A two-stroke engine of 5.2 kW is bolted to the rear of a square box in the tail of an aircraft's pod, and this plate closes the box and takes the engine's four M5 screws. From the crankshaft's axis, the screws stand on a 66 mm square with 16 mm standoffs behind the plate and 17 mm nut flanges in front of it; the box measures 100 mm outside, and each of its four 4 mm walls ends in a tenon 30 mm wide in the middle of its side. Expect about 200 N of forward thrust, 6.5 N m of peak torque, constant vibration, petrol and oil, and a need for 150 a year.

The plate has to damp vibration, hold tee nuts and be glued to plywood walls. Birch plywood of 9 mm does all three.

It measures 114 x 114 mm, 7 mm beyond the box on each side. That leaves 6.9 mm of wood outside each mortise. The mortises are routed, so their ends are round. They are made 33.2 mm long, so that a square tenon of 30 mm goes in without filing.

The four holes are 6.5 mm, for the barrels of M5 tee nuts pressed in from the front. Tightening the engine's screws pulls their flanges into the wood. The flanges end 4.5 mm inside the box's walls. There is a 40 mm hole in the middle. Faces and edges still need two-pack varnish against petrol.

The model, in build123d:

```python
"""Engine plate."""

from build123d import *

SLOT = 0.2  # play of a tenon in its slot
PLY = 4
HARD_PLY = 9
BOX = 100
TENON = 30
MOUNT_HOLES = 66


def plate(sketch, thick):
    with BuildPart() as flat:
        extrude(Pos(0, 0, -thick / 2) * sketch, thick, dir=(0, 0, 1))
    return flat.part


TEE_NUTS = {4: (8, 15, 1.1, 5.3), 5: (8, 17, 1.2, 6.5), 6: (9, 19, 1.3, 7.7)}  # height, flange, sheet, barrel
BOX_TENONS = [(side * (BOX - PLY) / 2, 0, PLY, TENON) for side in (1, -1)] + [(0, side * (BOX - PLY) / 2, TENON, PLY) for side in (1, -1)]


def mortise(x, y, width, height):
    """A routed slot whose round ends touch the corners of a tenon."""
    with BuildSketch() as slot:
        with Locations((x, y)):
            SlotCenterToCenter(max(width, height) - 1, PLY + SLOT, rotation=90 * (height > width))
    return slot.sketch


with BuildSketch() as flat:
    RectangleRounded(BOX + 14, BOX + 14, 8)
    for tenon in BOX_TENONS:
        add(mortise(*tenon), mode=Mode.SUBTRACT)
    with GridLocations(MOUNT_HOLES, MOUNT_HOLES, 2, 2):
        Circle(TEE_NUTS[5][3] / 2, mode=Mode.SUBTRACT)
    Circle(20, mode=Mode.SUBTRACT)

result = plate(flat.sketch, HARD_PLY)
```
